Below the bumper wheel of a pool skimmer's port pontoon, a cover must close the bow and part the water smoothly. In mm, x is to port of the centre line, y aft and z up from the keel: the hull ends at a seam at y -175 for z 0, leaning 13° forward with height; the upper nose cover begins at z 104; the wheel, 66 in diameter, turns about x 180, y -245, with its bracket's underside at z 77.5. Two hull posts face outboard at (178, -168, 32) and (178, -172, 56). The hull is open at the seam, with room between its walls from x 144.6 to 201 at z 26 and from x 142.6 to 216 at z 62. The hull's outer half goes on after the cover, so until then the posts can be reached from outboard. The wheel takes frontal hits, the cover glancing side knocks, in sun and chlorinated water. Make 20,000 a year.

Glancing knocks would bend a cover held only by its two posts, so the insides of the hull's walls do that work. Two webs cross the cover at z 26 and 62 and run on aft as tongues, 1.1 mm thick at the tip and tapered in plan by 8° a side to find their way in. They take side loads; the screws only keep the cover from sliding forward.

A vertical tab joins the webs and lies against the posts, with two 3.4 mm clearance holes. Webs and tab all point aft, so the piece draws off one core along the craft. Only the two holes lie across that draw: a small slide in the core's half forms them with two pins, and pulls these outboard before the piece comes off.

It is injection-moulded ASA, for the sun, with a 2 mm wall. A 0.3 mm gap is left at the hull seam. Above z 77 the cover is cut away on a 36.5 mm radius about an axis that starts on the wheel's and leans 3° forward with height, which leaves about 3 mm round the wheel.

The model, in CadQuery:

```python
"""Nose cap port."""

import math
import cadquery as cq

AFT = cq.Vector(0, 1, 0)
THIN = 2
FINE_DRAFT = 0.6
SEAM = 0.3  # gap between neighbouring covers
CLEAR = 3.4
WAIST_Z, BEAM, BEAM_Z, KEEL, KEEL_Z, INNER = 129, 218, 68, 180, 9, 140  # the pontoon at the nose seam
NOSE_SEAM_Y, NOSE_LEAN = -175, 13  # the seam at z = 0, and its lean
NOSE_TIP, NOSE_TOP, NOTCH_Z = (179, -256, 104), 130, 77
CAP_SCREWS = [(178, -168, 32), (178, -172, 56)]
CAP_SHELVES = [(26, 144.6, 201), (62, 142.6, 216)]
SHELF_T = 1.1
WHEEL_AT = (180, -245)
WHEEL_D = 66
NOSE_TAB = 1.8


def slope(degrees):
    return math.tan(math.radians(degrees))


def fair(points):
    """A fair curve inside a polygon, from its first corner to its last."""
    spans = len(points) - 3
    knots = [0] * 3 + list(range(spans + 1)) + [spans] * 3
    through = []
    for u in range(spans + 1):
        k = min(u, spans - 1) + 3
        d = points[k - 3 : k + 1]
        for r in (1, 2, 3):
            for j in range(3, r - 1, -1):
                low, high = knots[j + k - 3], knots[j + 1 + k - r]
                a = (u - low) / (high - low)
                d[j] = d[j - 1] * (1 - a) + d[j] * a
        through.append(d[3])
    ends = [(points[1] - points[0]) * 3, (points[-1] - points[-2]) * 3]
    return cq.Edge.makeSpline(through, tangents=ends, parameters=[float(u) for u in range(spans + 1)], scale=False)


def moved_in(ring, wall):
    """A closed ring of corners, a wall further in."""
    moved = []
    for j, p in enumerate(ring):
        before = AFT.cross(p - ring[j - 1]).normalized()
        after = AFT.cross(ring[(j + 1) % len(ring)] - p).normalized()
        inward = (before + after).normalized()
        moved.append(p + inward * (wall / math.sqrt(inward.dot(before))))
    return moved


def behind(origin, normal, reach=700):
    """All that lies behind a plane."""
    return cq.Workplane(cq.Plane(origin, (1, 0, 0), normal)).rect(2 * reach, 2 * reach).extrude(-reach)


def behind_seam(aft):
    """All that lies behind the seam between pontoon and nose, which faces forward."""
    return behind((NOSE_TIP[0], NOSE_SEAM_Y + aft, 0), (0, -1, -slope(NOSE_LEAN)))


def nose(wall=0):
    """The whole ogive nose; with a wall, the room in it."""
    corners = [
        # over the top
        (163, NOSE_TOP), (174, NOSE_TOP), (188, NOSE_TOP - 4),
        # down the outer side to the keel
        (BEAM - 9, WAIST_Z - 15), (BEAM + 1.5, BEAM_Z + 8), (BEAM + 1, BEAM_Z - 24),
        (KEEL + 0.45 * (BEAM - KEEL), KEEL_Z + 3), (KEEL, KEEL_Z),
        # round the bilge and up the inner side
        ((KEEL + INNER) / 2, 1.3 * KEEL_Z + 1), (INNER, 1.8 * KEEL_Z + 5), (INNER, KEEL_Z + 24),
        (INNER, KEEL_Z + 44), (INNER, 100), (INNER, NOSE_TOP - 8), (152, NOSE_TOP),
    ]
    ring = moved_in([cq.Vector(x, NOSE_SEAM_Y, z) for x, z in corners], wall)
    tip, sections = cq.Vector(*NOSE_TIP) + AFT * (1.2 * wall), []
    for t in (-0.08, 0.06, 0.2, 0.34, 0.48, 0.61, 0.73, 0.83, 0.91, 0.96, 0.985, 0.996):
        full = (1 - max(t, 0) ** 1.9) ** 0.54 * (1 - 0.05 * t)
        f = [
            cq.Vector(
                tip.x + (p.x - tip.x) * full,
                tip.y + (NOSE_SEAM_Y - slope(NOSE_LEAN) * p.z - tip.y) * (1 - t),
                tip.z + (p.z - tip.z) * full,
            )
            for p in ring
        ]
        sections.append(cq.Wire.assembleEdges([fair(f[:8]), fair(f[7:] + f[:1])]))
    return cq.Workplane(obj=cq.Solid.makeLoft(sections))


def web(x, end, z, width, height):
    """A drafted web from its aft end to the tip of the nose."""
    return (
        cq.Workplane(cq.Plane((x, end, z), (1, 0, 0), (0, -1, 0)))
        .rect(width, height)
        .extrude(end - NOSE_TIP[1], taper=-FINE_DRAFT)
    )


def nose_tab(screws, low, high):
    """The web that holds a nose piece on the inner hull's posts."""
    x, end = screws[0][0], max(y for _, y, _ in screws) + 5
    return web(x + NOSE_TAB / 2, end, (low + high) / 2, NOSE_TAB - 0.15, high - low)


def nose_shelf(screws, z, inner, outer):
    """A web across a nose piece, and its tongue, which takes side knocks between the hull's halves."""
    root, end = NOSE_SEAM_Y - slope(NOSE_LEAN) * z - 2, screws[0][1] + 4
    shelf = web(NOSE_TIP[0], end, z, 90, SHELF_T)
    lead_in = (end - root) * slope(8)
    tongue = (
        cq.Workplane("XY", origin=(0, 0, z))
        .polyline([(inner, root), (outer, root), (outer - lead_in, end + 1), (inner + lead_in, end + 1)])
        .close()
        .extrude(3, both=True)
        .intersect(shelf)
    )
    return shelf, tongue


def above_split():
    """All above the rim of the lower nose piece; the seam opens toward the tip by the draft"""
    y = NOSE_SEAM_Y - slope(NOSE_LEAN) * NOSE_TIP[2]
    return behind((0, y, NOSE_TIP[2] - SEAM / 3), (0, slope(FINE_DRAFT), -1))


def wheel_notch():
    return (
        cq.Workplane(cq.Plane((*WHEEL_AT, NOTCH_Z), (1, 0, 0), (0, -slope(3), 1)))
        .circle((WHEEL_D + 7) / 2)
        .extrude(40)
    )


def make_nose_cap_port():
    tab = nose_tab(CAP_SCREWS, CAP_SHELVES[0][0], CAP_SHELVES[1][0])
    shelves = [nose_shelf(CAP_SCREWS, *sizes) for sizes in CAP_SHELVES]

    room = nose(THIN).cut(tab)
    for shelf, _ in shelves:
        room = room.cut(shelf)

    cap = nose().cut(behind_seam(-SEAM)).cut(room)
    cap = cap.union(tab.intersect(behind_seam(-2)))
    for _, tongue in shelves:
        cap = cap.union(tongue)
    for x, y, z in CAP_SCREWS:
        cap = cap.cut(cq.Workplane("YZ", origin=(x - 2, y, z)).circle(CLEAR / 2).extrude(6))

    return cap.cut(above_split()).cut(wheel_notch())


result = make_nose_cap_port()
```
